The right half of a plate reader's camera tower is wanted, 200 a year, to bear ethanol and a 100 N sideways knock 480 mm up. From the bench, centre plane and lens axis (y rearward), it clears a 100 x 120 mm camera ending at z 460, follows a cover rising in an arc from z 141 at y −117 through z 227 at y −34 to z 410 at y 70 and falling by 0.00037x² to the sides, and sits over its 3.4 mm hole at x 30, y −78, z 185. Between it and the mirrored half go a 2 mm light strip at y −101 to −93, up to z 465, and a 1.6 mm lamp board with its front at y −89 and 18 mm necks at z 226 and 418; a 150 x 201 mm oval louvre, centred at y 2.5, with 3.2 mm holes at y −39, z 295 and y −5, z 434, lies inside, open to air. Two screws at x ±22, y 84, z 407 tie the louvre to the cover, and a 3 mm brow glued to it ends 0.1 mm below an arc through y 1, z 435.5, y 36, z 470.5 and y 79, z 487 at x 65, which shifts 0.02 mm forward and 0.02 mm up for each mm outward.

This half shell closes round the camera, holds a light and leaves a louvre uncovered. I mould it in flame-retardant ABS, 3 mm thick, and paint it. As a half it opens sideways, so ribs and pegs inside it pull straight off the core. The screw boss stands across that pull, so a slide from below forms it and its 2.3 mm hole.

The side is cut away behind a curved edge, where the louvre and its brow show. Two 3 mm pegs place the louvre for gluing. The lower edge keeps 0.3 mm off the cover.

A knock reaches the cover through the louvre's two screws and, in each half shell, a screw boss on a shelf, 22 mm wide and 2 mm thick. A gusset standing 11 mm above it raises the section modulus from 22 x 2² / 6 = 15 to about 85 mm³.

On the dome a tongue reaches 2.5 mm past the centre plane into the other half and gives the glue a face. At the front each half gives up 1 mm for the light strip. Two grooved ribs hold the lamp board at its necks.

The model, in CadQuery:

```python
"""Right tower shell. Behind the seam, its tongue lies in a rebate of the left shell.

z is from the bench and x from the centre plane; the lens axis stands at y 46.
"""

import math
import cadquery as cq

UP = (0, 0, 1)
RIGHT = (1, 0, 0)
REAR = (0, 1, 0)
SIDES = (-1, 1)
PCB = 1.6


def span(size, middle=0):
    return middle - size / 2, middle + size / 2


WALL = 3
SEAM = 0.3
DECK, DECK_CROWN = 141, 0.00037  # the top falls by crown times x squared
SWEEP = [(-71, DECK), (12, 227), (116, 410)]
BACK = [(181, 371), (122, 162), (32, 0)]
TOWER_Y, TOWER_A, TOWER_B = 48.5, 78, 103.5
DOME, DOME_CROWN = [(-65, 457), (26, 510), (162, 517)], 0.0036
SCOOP, SCOOP_AT, SCOOP_R = [(205, -10), (217, 0), (245, 7), (290, 8), (370, 4.5), (460, -1.5)], (91, -74.5), 60  # height and depth; axis and radius
WINDOW = [(-2, 120), (6, 216), (12, 294), (18, 358), (27, 399), (45, 431), (69, 456), (96, 473), (125, 481), (165, 483)]
BROW = [(125, 487), (82, 470.5), (47, 435.5)]
STRIP_T = 2
STRIP_Z = (154, 465)
LIGHT_Y = -43
LIGHT_Z = 322
LIGHT_RIBS = 192
LIGHT_NECK = 18
LOUVRE_PEGS, TOWER_LAP = [(64, 7, 295), (71, 41, 434)], 2.5
SHELL_SCREWS = [(s * 30, -32, 182) for s in SIDES]


def block(x, y, z):
    """A box between pairs of coordinates."""
    return cq.Workplane(origin=(x[0], y[0], z[0])).box(x[1] - x[0], y[1] - y[0], z[1] - z[0], centered=False)


def boss(d, length, point, out):
    """A moulded or cast cylinder: d at its start, widening by one degree."""
    grown = d / 2 + length * math.tan(math.radians(1))
    return cq.Workplane(obj=cq.Solid.makeCone(d / 2, grown, length, cq.Vector(*point), cq.Vector(*out)))


def crowned(profile, crown, reach):
    """A side profile drawn across the product, falling away to both sides."""
    sections = [profile.translate(cq.Vector(x, 0, -crown * x * x)) for x in (-reach, 0, reach)]
    return cq.Workplane(obj=cq.Solid.makeLoft(sections))


def shoulder(grow):
    profile = (
        cq.Workplane("YZ")
        .moveTo(*BACK[2])
        .lineTo(-310, 0)
        .lineTo(-310, DECK)
        .lineTo(*SWEEP[0])
        .threePointArc(SWEEP[1], SWEEP[2])
        .lineTo(*BACK[0])
        .threePointArc(BACK[1], BACK[2])
        .close()
        .offset2D(grow, "intersection")
    )
    return crowned(profile.val(), DECK_CROWN, 180)


def oval(inset):
    plane = cq.Plane((0, TOWER_Y, DECK - inset), REAR, UP)
    return cq.Workplane(plane).ellipse(TOWER_B - inset, TOWER_A - inset).extrude(400)


def scoop(grow):
    """The hollow in the tower's front quarter."""
    return (
        cq.Workplane("XZ", origin=(*SCOOP_AT, 0))
        .spline([(SCOOP_R + depth + grow, z) for z, depth in SCOOP])
        .lineTo(0, SCOOP[-1][0])
        .lineTo(0, SCOOP[0][0])
        .close()
        .revolve(360, (0, 0, 0), (0, 1, 0))
    )


def dome(inset):
    start, middle, end = [(y, z - 1.2 * inset) for y, z in DOME]
    profile = (
        cq.Workplane("YZ")
        .moveTo(*start)
        .threePointArc(middle, end)
        .lineTo(DOME[2][0], 0)
        .lineTo(DOME[0][0], 0)
        .close()
    )
    return crowned(profile.val(), DOME_CROWN, 90)


def tower_body(inset):
    return oval(inset).intersect(dome(inset)).cut(scoop(inset))


def window():
    line = cq.Edge.makeSpline([cq.Vector(y, z, 0) for y, z in WINDOW])
    points = [(p.x, p.y) for p in line.positions([k / 20 for k in range(21)])]
    return cq.Workplane("YZ").spline(points).lineTo(WINDOW[-1][0], WINDOW[0][1]).close().val()


def brow_outline():
    return (
        cq.Workplane("YZ")
        .moveTo(*BROW[0])
        .threePointArc(BROW[1], BROW[2])
        .lineTo(BROW[2][0], 420)
        .lineTo(BROW[0][0], 420)
        .close()
        .val()
    )


def across(outline, draft=0.02):
    """A side outline drawn through the right half of the tower, slanted for draft."""
    way = cq.Vector(1, -draft, draft)
    start = outline.translate(cq.Vector(65, 0, 0) - way * 70)
    return cq.Workplane(obj=cq.Solid.extrudeLinear(start, [], way * 90))


def ribs(place, others=()):
    """The shelf and gusset that tie a screw boss to the tower's wall, and further ribs: x, y, z, width, height."""
    x, y, z = place
    length = 50
    grown = 2 * length * math.tan(math.radians(0.6))
    rib = boss(6.5, 9, (x, y, z + WALL), UP)
    for start, middle, height, w, h in ((x - 6, y, z + WALL + 9, 22, 2), (x - 6, y, z + WALL + 15, 2, 12), *others):
        rib = rib.union(
            cq.Workplane("YZ", origin=(start, middle, height))
            .rect(w, h)
            .workplane(offset=length)
            .rect(w + grown, h + grown)
            .loft(ruled=True)
        )
    return rib.cut(cq.Workplane(origin=(x, y, z + WALL)).circle(2.3 / 2).extrude(8))


def tower_half():
    holders = [(3, LIGHT_Y - 3, LIGHT_Z + s * LIGHT_RIBS / 2, 16, 2) for s in SIDES]
    room = tower_body(WALL).cut(ribs(SHELL_SCREWS[1], holders))
    for peg in LOUVRE_PEGS:
        room = room.cut(boss(3, 10, peg, RIGHT))
    return (
        tower_body(0)
        .cut(room)
        .intersect(block((-TOWER_LAP, 100), (-100, 200), (0, 600)))
        .cut(across(window()))
        .cut(across(brow_outline()))
        .cut(shoulder(SEAM))
        .cut(block((-10, STRIP_T / 2), (-60, LIGHT_Y - 4), (0, STRIP_Z[1])))
        .cut(block(span(LIGHT_NECK + 0.4), (LIGHT_Y, LIGHT_Y + PCB + 0.2), span(LIGHT_RIBS + 10, LIGHT_Z)))
    )


def left_of(x):
    """The room beside the seam of the dome."""
    return cq.Workplane(origin=(x - 20, -70, STRIP_Z[1] - 0.5)).box(20, 240, 80, centered=False)


result = tower_half().cut(left_of(SEAM).cut(tower_body(WALL / 2 + 0.05)))
```
